Background: a horizontal module's carriage reaches the outside only through two narrow ribs. A plate across them carries the gantry's upright axis. Origin: middle of the ribs' tops; x along the travel, y across.

- Ribs: 22 mm wide at y = ±60, standing 1 mm above the module's face. M8 threads at x = 0 and ±105; two 6 mm dowels stand at x = ±52.5, y = 60.
- Between y = ±48 lies a thin cover that can sway. Keep 3 mm clear of its face.
- The next plate is screwed on from the front with M8 at x = ±85, y = 0 and ±76. It is located by 6 mm dowels at x = ±85, y = 40, which stand in this part.
- Moment about x: 310 Nm, reversing.
- No screw head may stand above the front face.
- Needed: 200 a year.

The moment is carried as a couple between the ribs: 310 / 0.12 = 2.6 kN, or 0.9 kN for each of three M8 screws. A plate 22 mm thick gives the adapter's M8 threads full depth, and leaves 13.5 mm under the sunk heads.

It is an extrusion in 6063-T6, 200 mm wide and sawn to 276. The die forms a relief 2 mm deep between y = ±49 on the underside. With the ribs' 1 mm this makes the 3 mm that the swaying cover needs, and no milling. T-slots run along both edges.

Two sets of dowels are treated differently. The carriage's dowels enter a reamed hole and a slot, 8 × 6.02 mm, so that one locates, the other sets the angle, and their spacing may vary. The adapter's dowels stand in plain reamed holes, 9 mm deep.

The part in CadQuery (millimetres):

```python
"""Y connection plate."""

import cadquery as cq

CLEARANCE = {8: 9}
COUNTERBORE = {8: 14}
DOWEL_SLOT = (8, 6.02)  # length and width, for an ISO 2338 dowel of 6


def pair(a, b):
    return [(-a, b), (a, b)]


def four(a, b):
    return [(i * a, j * b) for j in (-1, 1) for i in (-1, 1)]


ADAPTER_THREAD = 8
ADAPTER_Y_SCREWS = four(85, 76) + pair(85, 0)
ADAPTER_Y_DOWELS = pair(85, 40)

width = 200
length, thickness = 276, 22
rail_y, slot = 60, 24
side_slot = (8, 3, 13, 10)
rib_screw, rib_pitch = 8, 105
relief_depth = 2
dowel_d, dowel_depth = 6, 9


def flipped(points):
    return [(-a, b) for a, b in reversed(points)]


def symmetric(half):
    return half + flipped(half)


def t_slot(slot, face, middle, inward=-1):
    """Corners of a T-slot in an upright face, from below."""
    opening, lip, chamber, depth = slot
    side = [(0, opening), (lip, opening), (lip, chamber), (depth, chamber)]
    return [(face + inward * d, middle - w / 2) for d, w in side] + [(face + inward * d, middle + w / 2) for d, w in reversed(side)]


side, rib = width / 2, rail_y - slot / 2 + 1
relief = [(rib, relief_depth), (rib, 0)]
section = symmetric([*relief, (side, 0), *t_slot(side_slot, side, thickness / 2), (side, thickness)])

plate = (
    cq.Workplane("YZ", origin=(-length / 2, 0, 0))
    .polyline(section).close()
    .extrude(length)
    .edges("|X").fillet(0.5)
)

# carriage screws, adapter screws and adapter dowels
top = (0, 0, thickness)
plate = (
    plate
    .faces(">Z").workplane(origin=top)
    .rarray(rib_pitch, 2 * rail_y, 3, 2)
    .cboreHole(CLEARANCE[rib_screw], COUNTERBORE[rib_screw], rib_screw + 0.5)
    .faces(">Z").workplane(origin=top)
    .pushPoints(ADAPTER_Y_SCREWS)
    .hole(ADAPTER_THREAD)
    .faces(">Z").workplane(origin=top)
    .pushPoints(ADAPTER_Y_DOWELS)
    .hole(dowel_d, dowel_depth)
)

# carriage dowels: the reamed hole locates, and the slot clocks and takes up the scatter of their distance
first, second = pair(rib_pitch / 2, rail_y)
plate = (
    plate
    .cut(cq.Workplane("XY").center(*first).circle(dowel_d / 2).extrude(dowel_depth))
    .cut(cq.Workplane("XY").center(*second).slot2D(*DOWEL_SLOT).extrude(dowel_depth))
)

result = plate
```
